- Closes the front of an oil-filled thruster and houses the spring that keeps its oil about 0.45 bar above the sea.
- z runs along the axis from the nozzle's mouth; the nose points to −z.
- Motor case: 96 mm outside, end face at z −170, with a recess 77 mm wide to z −167. Four M4 threads on an 86 mm circle.
- Rolling diaphragm: its rim, 1.9 mm thick, lies in the recess and must be squeezed to seal.
- Piston: 58 mm, back face at z −190; it moves a few millimetres.
- Spring: 30 mm outside, 28 mm long when fitted, pushing with about 140 N.
- Oil-level pin: 6 mm, on the axis, 60 mm long from z −188. It must be readable from outside.
- Sea water must reach the piston's back.
- 36 a year.

With sea on both sides, the nose holds no depth pressure, only the spring's 140 N. It is turned from both ends in 6061-T6 and anodised like the case.

Inside, a 66 mm bore gives the piston 4 mm all round for the diaphragm's roll. Behind it a 32 mm well seats the spring at z −218. A 1.4 mm spigot enters the case's recess and leaves 1.6 mm for the 1.9 mm rim, so the same four screws close the nose and seal the oil.

The level pin passes a 6.3 mm hole and stands 20.5 mm proud of the end at z −227.5. Two 4 mm holes beside it let the sea in, inside the spring's coils.

The outside is a dome with a 40.9 mm radius, for smooth flow. The screws would stand out of it, so they sit in 12 mm wells on 10 mm of metal. The wells break out of the flank by 1 mm, and leave 4 mm to the bore.

The model, in CadQuery:

```python
"""Thruster nose."""

import cadquery as cq

CLEAR = {3: 3.4, 4: 4.5, 5: 5.5, 6: 6.6, 8: 9, 10: 11, 12: 13.5, 16: 17.5}
RUN = 0.06
MOTOR_D = 96
CASE_Z = (-170, -10)
NOSE_Z = -180
NOSE_PCD = 86
SPRING_Z = (-218, -190)

# The half section, with its rounded nose and chamfers, turned about z
nose = (
    cq.Workplane("XZ")
    .moveTo(6.3 / 2, -227.5)
    .lineTo(MOTOR_D / 2 - 40.9, -227.5)
    .tangentArcPoint((MOTOR_D / 2, -227.5 + 40.9), relative=False)
    .lineTo(MOTOR_D / 2, CASE_Z[0] - 0.5)
    .lineTo(MOTOR_D / 2 - 0.5, CASE_Z[0])
    .lineTo((77 - RUN) / 2, CASE_Z[0])
    .lineTo((77 - RUN) / 2, -168.6 - 0.3)
    .lineTo((77 - RUN) / 2 - 0.3, -168.6)
    .lineTo(66 / 2 + 0.5, -168.6)
    .lineTo(66 / 2, -168.6 - 0.5)
    .lineTo(66 / 2, -196)
    .lineTo(32 / 2, -196)
    .lineTo(32 / 2, SPRING_Z[0])
    .lineTo(6.3 / 2, SPRING_Z[0])
    .close()
    .revolve(360, (0, 0, 0), (0, 1, 0))
)

# Screw holes, with room for the heads below NOSE_Z
screws = cq.Workplane("XY", origin=(0, 0, NOSE_Z)).polarArray(NOSE_PCD / 2, 45, 360, 4)
nose = nose.cut(screws.circle(12 / 2).extrude(-45))
nose = nose.cut(screws.circle(CLEAR[4] / 2).extrude(CASE_Z[0] - NOSE_Z))

# lets the sea in behind the piston
nose = nose.cut(
    cq.Workplane("XY", origin=(0, 0, -228))
    .pushPoints([(17 / 2, 0), (-17 / 2, 0)])
    .circle(4 / 2)
    .extrude(10)
)

result = nose
```
